- Right upper arm of a small toy robot, from its leg bar to its elbow.
- Datum: the axis of a stud on the bar's inner face. The stud is 4.1 mm across (±0.04) and 3 mm long. At its foot a level key crosses it, 6.2 mm long, 1.3 mm wide and 1 mm high.
- The arm must sit at a fixed angle on the stud, and pull off by hand.
- Elbow axis: parallel to the stud, 10.2 mm in front of it and 6.5 mm below.
- The forearm has a ring there, 7.4 mm across and bored 3.8 mm (±0.04), 4.5 mm long up to a ledge in a 5 mm recess. The ring's inner face lies 3.0 mm inboard of the bar's face.
- On the hand's side a bridge ties the ring to the forearm's body. It is 2.2 mm thick from the ring's inner face outward, and its edge runs 3.1 mm from the elbow axis. The body starts 3.5 mm along the forearm from that axis, reaches 3.2 mm to the hand's side, and lies up to 2.0 mm further inboard than the ring.
- The forearm weighs under 1 g, swings through 207° (from pointing back and 33° down, by way of the front, until its hand's side faces the upper arm) and must stay where it is put.
- 50,000 a year.

The two axes put the elbow 12.1 mm from the stud, 32.5° below level. I mould the arm in ABS as a hollow shell 4.7 mm thick with 1.1 mm walls.

At the shoulder a 7 mm boss clips over the stud. Its bore is slightly oval, 4.0 mm at the narrow way, and a slot opens it at the back so that the cheeks can spring. A second, shallow slot fits the bar's key and fixes the angle.

The elbow needs a hinge with friction and no loose pin. Two prongs stand on a 4.4 mm knuckle and snap through the forearm's ring. Their barbs stand out 0.2 mm past the bore. Snapping in strains them by 1.5 × 0.95 × 0.2 / 4.9² = 1.2%, a little more for their rounded section, which ABS stands. Just under the barbs the prongs spread to 3.92 mm, so they keep rubbing in the 3.8 mm bore and hold the setting. The bore keeps each prong pressed in by 0.06 mm, and the barb at its end by 0.08 mm, which leaves a catch of 0.12 mm behind the ledge.

Round the knuckle the arm is cut back to a radius of 4.7 mm. The ring alone needs only 3.9 mm, but there the forearm's bridge would meet the edge of the cut at about 196°, 11° short of the full swing. The pocket ends 1.1 mm behind the cut, to keep the wall. The arm's straight sides end 8.0 mm from the stud's axis, and from there the arm tapers to its neck. If they ended at 8.4 mm, the taper would overlap the corner of the forearm's body by just under 0.1 mm at full swing; at 8.0 mm it clears that corner by 0.12 mm.

CAD program (CadQuery, mm):

```python
"""Upper arm right."""

import cadquery as cq

RIB = 1.2
DRAFT = 1
PIN_DRAFT = 0.6
PLAY = 0.1  # the unit of clearances
LEAD_IN = 0.3
HOLE_D = 4.2  # nominal hole; the stud is smaller by PLAY
KEY_W = 1.4
PRESS = 0.04  # the stud's play in the wide way of its oval bore
SPRUNG = 0.1  # joints that come apart: a keyway or slit lets them spring, at about 1.2% of strain
SPRUNG_LAND = 0.8
BARB_NOSE = 1
BAR_W = 6.6
STUD_KEY_H = 1
ARM_T = 4.7
SHOULDER_D = 7
SHOULDER_H = 5.5
ARM_WALL = 1.1
UPPER_L = 12.1
UPPER_W = 7.6
UPPER_STRAIGHT = 8.0  # the taper from here clears the forearm's body at full swing
UPPER_ANGLE = 32.5
KNUCKLE_D = 4.4
KNUCKLE_H = 2.4
ELBOW_BORE = 3.8
ELBOW_CUT_R = 4.7  # clears the forearm's ring and, at full swing, its bridge
ELBOW_CATCH_Z = 7
ELBOW_SLIT = 1.7
ELBOW_PRONG_W = 2
ELBOW_BARB = 0.2  # 1.4% of strain as the forearm is snapped on
ELBOW_PINCH = 0.12  # the ring springs the prongs in, and their friction keeps the setting


def drafted(diameter, length, taper=DRAFT):
    """A pin or boss on z = 0 that narrows as it rises; a negative taper widens."""
    return cq.Workplane().circle(diameter / 2).extrude(length, taper=taper)


def lead_in(diameter, size=LEAD_IN):
    """The chamfer at the mouth of a hole that runs down from z = 0."""
    depth = size + PLAY
    return cq.Workplane(obj=cq.Solid.makeCone(diameter / 2 - PLAY, diameter / 2 + size, depth, pnt=cq.Vector(0, 0, -depth)))


def split_peg(grip, hole, slit, width, barb, pinch):
    """Two prongs on z = 0 whose barbs, toward +y and -y, catch behind a hole that ends at this height. Their ramps let go under a firm pull.

    The prongs spread until they are a pinch wider than the hole, and rub in it just under their barbs.
    """
    shank, land, catch, height = hole / 2 - PLAY, (hole + pinch) / 2, hole / 2 + barb, grip + barb + BARB_NOSE
    prongs = (
        cq.Workplane()
        .pushPoints([(0, -(slit + hole) / 2), (0, (slit + hole) / 2)])
        .rect(width, hole)
        .extrude(height, taper=PIN_DRAFT)
    )
    return (
        cq.Workplane("XZ")
        .polyline([
            (0, 0),
            (shank, 0),
            (land, grip - SPRUNG_LAND),
            (land, grip),
            (catch, grip + barb),
            (catch, grip + barb + 2 * PLAY),
            (shank - PLAY, height),
            (0, height),
        ])
        .close()
        .revolve(360, (0, 0), (0, 1))
        .intersect(prongs)
    )


def keyhole(diameter, reach, depth):
    """A plain bore with a keyway that reaches so far along y. It is slightly oval: its cheeks pinch the peg, and the keyway lets them spring apart."""
    peg = diameter - PLAY
    keyway = cq.Workplane().center(0, reach / 2).rect(KEY_W, reach).extrude(depth)
    return cq.Workplane().ellipse((peg - SPRUNG) / 2, (peg + PRESS) / 2).extrude(depth).union(keyway)


def upper_arm_outline(inset):
    half, neck = UPPER_W / 2 - inset, KNUCKLE_D / 2 - inset - 4 * PLAY
    corner, throat = UPPER_STRAIGHT - inset / 2, UPPER_L - KNUCKLE_D / 2 + 6 * PLAY - inset
    return (
        cq.Workplane()
        .moveTo(0, -half)
        .lineTo(corner, -half)
        .lineTo(throat, -neck)
        .lineTo(throat, neck)
        .lineTo(corner, half)
        .lineTo(0, half)
        .threePointArc((-half, 0), (0, -half))
        .close()
    )


def upper_arm_pocket():
    elbow = (
        cq.Workplane(origin=(UPPER_L, 0, KNUCKLE_H - ARM_WALL))
        .circle(ELBOW_CUT_R + ARM_WALL)
        .extrude(ARM_T)
    )
    return (
        upper_arm_outline(ARM_WALL)
        .extrude(ARM_T - RIB, taper=DRAFT)
        .cut(elbow)
        .cut(drafted(BAR_W + 2 * ARM_WALL, ARM_T, -DRAFT).translate((0, 0, RIB)))
    )


def make_upper_arm_right():
    """From the shoulder along +x to the elbow's split pin.

    The stud's axis is x = y = 0. z runs outward from the arm's open inner side to the bar's face at z = 5.5, and +y is the arm's underside.
    """
    arm = (
        upper_arm_outline(0)
        .extrude(ARM_T, taper=DRAFT)
        .union(drafted(SHOULDER_D, SHOULDER_H))
        .cut(upper_arm_pocket())
    )

    elbow_cut = cq.Workplane(origin=(UPPER_L, 0, KNUCKLE_H)).circle(ELBOW_CUT_R).extrude(ARM_T)
    knuckle = cq.Workplane(origin=(UPPER_L, 0, 0)).circle(KNUCKLE_D / 2).extrude(KNUCKLE_H)
    peg = split_peg(ELBOW_CATCH_Z + PLAY - KNUCKLE_H, ELBOW_BORE, ELBOW_SLIT, ELBOW_PRONG_W, ELBOW_BARB, ELBOW_PINCH)
    arm = arm.cut(elbow_cut).union(knuckle).union(peg.translate((UPPER_L, 0, KNUCKLE_H)))

    # Clip for the bar's keyed stud: its keyway runs out through the back
    clip = keyhole(HOLE_D, SHOULDER_D, SHOULDER_H).rotate((0, 0, 0), (0, 0, 1), 90 - UPPER_ANGLE)
    mouth = lead_in(HOLE_D - 3 * PLAY).translate((0, 0, SHOULDER_H))
    stud_key = (
        cq.Workplane()
        .box(2 * BAR_W, KEY_W, STUD_KEY_H + PLAY)
        .translate((SHOULDER_D / 2 + 2 * PLAY - BAR_W, 0, SHOULDER_H - (STUD_KEY_H + PLAY) / 2))
        .rotate((0, 0, 0), (0, 0, 1), -UPPER_ANGLE)
    )
    return arm.cut(clip).cut(mouth).cut(stud_key)


result = make_upper_arm_right()
```
